A drive roller of 32 mm diameter is keyed on an upright 12 mm shaft, and this part keeps it from creeping up and off while it grips a wet, resin-stained hose. The shaft ends 0.5 mm below the roller's top face and has an M4 thread in its end, the roller's keyway reaches 7.8 mm from the axis, and a carrying handle passes 7 mm above that face. The hose presses the roller with 600 N and can drag it upward with up to 360 N; each machine has two rollers, so 200 are needed a year.

It has to clamp the roller, not the shaft. Because the shaft ends 0.5 mm low, a plain flat disc does that, and one M4 screw holds it.

The disc is 20 mm across. That covers the keyway, which ends 7.8 mm from the axis, with 2 mm to spare, so the disc bears on the roller all round. The key needs no hold from it, as it lies in a closed slot in the shaft. At 4 mm thick it takes the whole head of a countersunk screw and still has 1.7 mm of straight hole beneath. The top is then flush, and 3 mm stay free under the handle.

The cap is turned from stainless 303 bar, which cuts cleanly and stands water and resin. The upper rim has a 1 mm chamfer.

The part in CadQuery (millimetres):

```python
"""Roller cap."""

import cadquery as cq

CLEAR = {2: 2.2, 2.5: 2.8, 3: 3.4, 4: 4.5, 5: 5.5, 6: 6.6, 8: 9}

cap = (
    cq.Workplane("XY")
    .circle(10)
    .extrude(4)
    .faces(">Z")
    .edges()
    .chamfer(1)
    .faces(">Z")
    .workplane(origin=(0, 0, 4))
    .cskHole(CLEAR[4], 9, 90)
)

result = cap
```
